Inside a mains-fed motor drive, a circuit board at up to 339 V stands 6.1 mm off an earthed metal base, with solder pins that reach 1 mm toward it; this piece keeps a long pin or a wire clipping from bridging the gap, and the finished drive is tested at 1,500 V. With x measured back from the drive's front and z up from its floor, the board covers x 2.5 to 164 and z 9.5 to 167.5, without its upper front corner (x under 21, z over 141), and its connector pins run at x 10.2 from z 13 to 65.6. The base has bosses 8.5 mm wide at their feet at (23.5, 76), (23.5, 132), (95.5, 76) and (68.5, 108), more along the edges at z 14.5 and 162, and a power module's bare cooling pad at x 54.2 to 100.6, z 18 to 42. The module's live legs stand in two rows, at z 17.4 and 42.6, from x 56.8 to 98, and leave its body 3 mm above the base. 30,000 drives a year need one each.

The part is flat and carries no load, so I cut it from self-adhesive polycarbonate film, flame-retardant grade, on a steel-rule die. It sticks to the base, and needs no fixings that would cross the gap. At 0.25 mm it insulates well beyond the 1,500 V test.

The lower and upper edges run straight at z 20 and 156.5. That passes every boss along the edges by about 1 mm, without cutting round each one. The film reaches further down, to z 9.5, in two places: at the front lower corner, because the connector's lowest pin stands at z 13, and from x 50 to 105, under the power module's legs.

A straight edge at z 20 and a notch round the pad would not be enough at the power module. Both rows of legs are live, and where they leave its body, at z 19 and 41, they stand 3 mm above metal that such a notch leaves bare, so a clipping could bridge them to the base. The straight edge would also stop 2.6 mm short of the lower row, with no film under it at all. So the film runs on below that row, and has a window round the module's body, x 54.7 to 100.1 and z 18.5 to 41.5. It stays 0.5 mm clear of the body, since film under the module would block its heat, and only that gap is left bare. Under both rows it laps the pad's rim by 0.5 mm. The pad stands 0.3 mm proud of the base, and film this thin bends up onto it when it is pressed down. The window's corners are rounded by 1 mm, as 2 mm would run under the corners of the body.

The four bosses in the middle get 9 mm holes, just over their 8.5 mm feet, so little metal is left bare. Most corners are rounded by 2 mm.

CAD program (CadQuery, mm):

```python
"""Insulating sheet. x runs forward from the drive's front, so the brief's x is negative here; y is the brief's z, and z = 0 is the face on the base."""

import cadquery as cq

BOSS_D = 6
SPACERS = [(-23.5, 76), (-23.5, 132), (-95.5, 76), (-95.5, 162)]
BOARD_SCREWS = [(-23.5, 14.5), (-158.5, 14.5), (-158.5, 162), (-68.5, 108)]  # the first earths the heat sink, and the last brings its heat to a thermistor
BOARD_FRONT = -2.5
BOARD_BACK = -164
BOARD_BOTTOM = 9.5
BOARD_TOP = 167.5
NOOK_X = -21
NOOK_Z = 141.2
MODULE_AT = (-77.4, 30)
MODULE = (44.4, 22, 5.4)
TONGUE = (-105, -50)  # between these the film runs down under the module's lower legs
SHEET_T = 0.25


def module_window():
    """It passes the module's body by 0.5. The film is drawn flat, as it is cut; round the window it bends up 0.3 onto the rim of the module's pad."""
    length, width, _ = MODULE
    return (
        cq.Workplane("XY")
        .center(*MODULE_AT)
        .rect(length + 1, width + 1)
        .extrude(SHEET_T)
        .edges("|Z")
        .fillet(1)
    )


def sheet_points():
    """The insulating sheet's outline. It lies under every pin of the power header and every leg of the power module, and passes the bosses at its edges."""
    low, high, front, back, tab = BOARD_BOTTOM + 10.5, BOARD_TOP - 11, BOARD_FRONT, BOARD_BACK, BOARD_SCREWS[0][0] + BOSS_D
    x0, x1 = TONGUE
    return [(back, low), (x0, low), (x0, BOARD_BOTTOM), (x1, BOARD_BOTTOM), (x1, low), (tab, low), (tab, BOARD_BOTTOM), (front, BOARD_BOTTOM),
            (front, NOOK_Z - 1), (NOOK_X, NOOK_Z - 1), (NOOK_X, high), (back, high)]


def sheet_holes():
    return [(x, z) for x, z in SPACERS + BOARD_SCREWS if BOARD_BOTTOM + 11 < z < BOARD_TOP - 11]


holes = cq.Workplane("XY").pushPoints(sheet_holes()).circle((BOSS_D + 3) / 2).extrude(SHEET_T)

result = (
    cq.Workplane("XY")
    .polyline(sheet_points())
    .close()
    .extrude(SHEET_T)
    .edges("|Z")
    .fillet(2)
    .cut(module_window())
    .cut(holes)
)
```
